In a 200 V servo motor, this part keeps the copper in one stator slot away from the iron and from the next phase. Each motor has twelve slots, which makes 240,000 a year.

- The slot lies between two teeth, each 10 mm wide, whose centrelines are 30° apart. It runs from 42.5 to 52.2 mm from the motor's axis and opens to the bore through a 2.8 mm mouth.
- The stack is 24 mm long. Moulded saddles beyond each end carry the wire 4.5 mm clear of it.
- Two coils share the slot. Each starts 0.3 mm off its tooth and is 4.5 mm thick; they come closest near the mouth.
- A 2 mm winding needle must pass the mouth while the coils are laid.
- At least 2.5 mm of surface between copper and iron at the slot's ends.

The space beside each tooth is only 0.3 mm, so a moulded lining is too thick. I cut 0.25 mm PET film on a steel-rule die and crease it hot to the slot's shape. One piece covers both flanks, the back and the undersides of the tooth tips, with no joint beside the copper.

It is 30 mm long, 3 mm beyond the stack at each end. That gives the required surface distance and still stays below the 4.5 mm saddles.

The film's two edges continue as 6 mm flaps. During winding they hang out through the mouth and leave the needle's way open. Afterwards they fold in on their creases, each along the side of its own coil. Two films then lie between the phases where the coils come closest. The film also limits how hot the winding may run.

The model, in build123d:

```python
"""Slot liner. Its flaps hang out through the slot's mouth during winding, and are then folded in on their creases."""

import math
from build123d import *

TEETH = 12
SHEETS = 48
SHEET_T = 0.5
STACK_L = SHEETS * SHEET_T
TOOTH_W = 10
TIP_BACK = 42.5
SLOT_BACK = 52.2
LINER_T, LINER_R, LINER_OUT, LINER_FLAP = 0.25, 0.3, 3, 6
SNUG = 0.05
LAYER_PITCH = 0.75
LAYERS = 6
COIL_W = TOOTH_W + 2 * (LINER_T + SNUG)
COIL_BUILD = LAYERS * LAYER_PITCH


def spun(point, angle):
    return tuple(Vector(*point).rotate(Axis.Z, angle))[:2]


def slope(angle):
    return math.tan(math.radians(angle))


SLOT_ANGLE = 180 / TEETH


def across_slot(side):
    """Points along the tooth on +y that end at the slot's back, carried on to the slot's middle and mirrored on to the next tooth clockwise."""
    back = side[-1][1]
    return [*side, (back * slope(SLOT_ANGLE), back), *(spun((-x, y), -2 * SLOT_ANGLE) for x, y in side[::-1])]


def liner_path():
    """The middle of the film, from flap to flap."""
    flap, flank = COIL_W / 2 + COIL_BUILD + SNUG + LINER_T / 2, (TOOTH_W + LINER_T) / 2
    tip, back = TIP_BACK + LINER_T / 2, SLOT_BACK - LINER_T / 2
    return across_slot([(flap, tip + LINER_FLAP), (flap, tip), (flank, tip), (flank, back)])


with BuildPart() as liner:
    with BuildSketch():
        with BuildLine():
            FilletPolyline(liner_path(), radius=LINER_R + LINER_T / 2)
        trace(line_width=LINER_T)
    extrude(amount=STACK_L / 2 + LINER_OUT, both=True)

result = liner.part
```
